- A cutting head's lift plate, in 304 stainless, is 6.35 thick and 315 high, and hangs between two guide rods 660 apart. Stiffen it against bending between the rods. Two of these parts share the job on one plate; 12 a year.
- Datum: the plate's front face, its foot and its vertical centre line.
- They sit at 165 and 305 above the foot.
- Screw heads on the same face begin 305 to either side of the centre line.
- Cables hang in front, from 30 off the face.
- Load: the lift's 35 kg, accelerated sideways at 5 m/s², acts as 175 N square to the plate at its middle. The plate should bow by less than 0.15.
- Hosed daily.

On its own the plate has a second moment of only 315 × 6.35³/12 = 6,700 mm⁴. Under 175 N over 660 mm it would bow by about 0.8 mm, five times the limit.

A strip on edge to the plate is the simplest cure. It is laser-cut from the same 6.35 mm 304 stainless sheet, 600 mm long and 20 mm deep. Two of them raise the second moment to about 56,000 mm⁴ and cut the bow to some 0.1 mm.

The length fills the space between the screw heads, with 5 mm to spare at each end. With its slope, the strip reaches 20.5 mm from the plate, which leaves 9.5 mm to the cables. There are no holes or bends, as the strip is only welded on. Laid level, its 20 mm top would hold water and dirt after each hosing, so the strip is tipped 5° down toward the front, which lowers the front edge by 1.7 mm. It is welded with a closed seam all round, which leaves no crevice behind it and fills the 0.6 mm gap that the tipped edge leaves at its top.

CAD program (build123d, mm):

```python
"""Lift ledge. x runs along the plate, and z up from the strip's lower rear edge; that edge, at y = 10, lies on the plate's front face, and a closed seam runs all round the joint."""

from build123d import *

PLATE = 6.35
LEDGE_W = 20
LEDGE_L = 600
LEDGE_SLOPE = 5  # degrees down toward the front, so that water runs off


def oblong(width, height, radius=0, centre=(0, 0), plane=Plane.XY):
    with BuildSketch(plane) as flat, Locations(centre):
        RectangleRounded(width, height, radius) if radius else Rectangle(width, height)
    return flat.sketch


def holes(d, points):
    with Locations(*points):
        Hole(d / 2)


def flat_plate(width, height, t, *drilled, radius=0):
    """A centred plate with groups of holes, each (diameter, points)."""
    with BuildPart() as plate:
        extrude(oblong(width, height, radius), t)
        for d, points in drilled:
            holes(d, points)
    return plate.part


# Tipped about its lower rear edge
result = Pos(0, LEDGE_W / 2, 0) * Rot(LEDGE_SLOPE, 0, 0) * Pos(0, -LEDGE_W / 2, 0) * flat_plate(LEDGE_L, LEDGE_W, PLATE)
```
